The operator sets a machine table's height by turning a horizontal shaft that needs about 6.3 N m, and should feel well under 100 N at the handle; design the wheel for it. From the shaft's shoulder outward, the shaft is 16 mm in diameter and 27.5 mm long, with a 5 x 5 x 20 key centred at 14 mm and an M6 end screw whose 22 mm washer must clamp the wheel; a flat wall stands 46 mm behind the shoulder, and apart from the shaft's own bearing nothing else comes within 130 mm of the axis. A bought revolving handle has an M8 stud 12 mm long, hands also grip the wheel itself, and the workshop is dusty; 150 a year.

With the handle 105 mm from the axis, 6.3 N m takes 60 N. The rim is then 230 mm across and keeps 15 mm from its neighbours.

Hub, three oval spokes and a round-edged rim make a shape that is wasteful to cut from solid, and 150 a year pays for a pattern but not for a die. So it is sand cast in iron with stock on the hub's faces, then faced there to length, bored, broached, tapped, polished and chrome plated. The rim is drafted both ways from its middle, where the mould parts.

The hub is 28 mm long, 0.5 mm more than the shaft, so the washer clamps the hub and not the shaft's end. The rim is dished 42 mm outward; its rear face stands 78 mm from the wall, which leaves room for knuckles. Eighteen shallow hollows inside the rim give the fingers a hold. The handle's boss stands at the end of a spoke, with 14 mm of M8 thread.

CAD program (CadQuery, mm):

```python
"""Handwheel."""

import cadquery as cq

PITCH = {3: 0.5, 4: 0.7, 5: 0.8, 6: 1, 8: 1.25, 10: 1.5, 12: 1.75, 16: 2}
KEYS = {16: (5, 5, 3, 2.3), 17: (5, 5, 3, 2.3), 24: (8, 7, 4, 3.3)}  # shaft: width, height, depth in shaft, in hub

WHEEL_D = 230
WHEEL_DISH = 42
WHEEL_RIM = WHEEL_D / 2 - 10
HUB_LENGTH = 28
SPOKES = (0, 120, 240)


def turned(profile):
    """A body of revolution about z through (diameter, z), closed along the axis."""
    points = [(0, profile[0][1]), *[(d / 2, z) for d, z in profile], (0, profile[-1][1])]
    return cq.Workplane("XZ").polyline(points).close().revolve(360, (0, 0, 0), (0, 1, 0))


def drill(d, point, depth):
    """A round tool going down from a point."""
    return cq.Workplane("XY", origin=point).circle(d / 2).extrude(-depth)


def wheel_casting():
    """Rim, hub and spokes."""
    rim = (
        cq.Sketch()
        .polygon([(-10, 0), (-9.5, -10), (9.5, -10), (10, 0), (9.5, 10), (-9.5, 10), (-10, 0)])  # drafted from the parting
        .vertices("not (<X or >X)")
        .fillet(8)
    )
    body = (
        cq.Workplane("XZ")
        .transformed(rotate=(0, 60, 0))
        .placeSketch(rim.moved(cq.Location((WHEEL_RIM, WHEEL_DISH, 0))))
        .revolve(360, (0, 0, 0), (0, 1, 0))
    )

    # finger hollows, drafted both ways
    hollow = (
        cq.Workplane("XZ", origin=(WHEEL_RIM - 26, 0, WHEEL_DISH))
        .polyline([(0, -15), (-18.5, -15), (-18, 0), (-18.5, 15), (0, 15)])
        .close()
        .revolve(360, (0, 0, 0), (0, 1, 0))
    )
    for spoke in SPOKES:
        for k in range(6):
            body = body.cut(hollow.rotate((0, 0, 0), (0, 0, 1), spoke + 22.5 + 15 * k))

    body = body.union(turned([(44, 0), (46, HUB_LENGTH / 2), (42, HUB_LENGTH)]))

    # dished spokes of oval section
    inner = cq.Sketch().rect(36, 14).vertices().fillet(0.45 * 14)
    outer = cq.Sketch().rect(24, 10).vertices().fillet(0.45 * 10)
    spoke = (
        cq.Workplane("YZ")
        .placeSketch(
            inner.moved(cq.Location((0, HUB_LENGTH / 2, 11))),
            outer.moved(cq.Location((0, WHEEL_DISH - 1, WHEEL_RIM - 2))),
        )
        .loft(ruled=True)
    )
    for angle in SPOKES:
        body = body.union(spoke.rotate((0, 0, 0), (0, 0, 1), angle))

    # the handle's boss
    boss = cq.Solid.makeCone(8.5, 8, 10, cq.Vector(WHEEL_RIM, 0, WHEEL_DISH + 2))
    return body.union(cq.Workplane(obj=boss))


part = wheel_casting()

# Blind thread, with the core drill three pitches deeper.
handle = (WHEEL_RIM, 0, WHEEL_DISH + 12)
part = part.cut(drill(8, handle, 14))
part = part.cut(drill(round(8 - PITCH[8] + 0.01, 1), handle, 14 + 3 * PITCH[8]))

# keyed bore, chamfered at both ends
bore = 16 + 0.02
part = part.cut(turned([(bore + 1, 0), (bore, 0.5), (bore, HUB_LENGTH - 0.5), (bore + 1, HUB_LENGTH)]))
keyway = cq.Workplane("XY").box(16 / 2 + KEYS[16][3], KEYS[16][0], HUB_LENGTH, centered=(False, True, False))
part = part.cut(keyway)

result = part
```
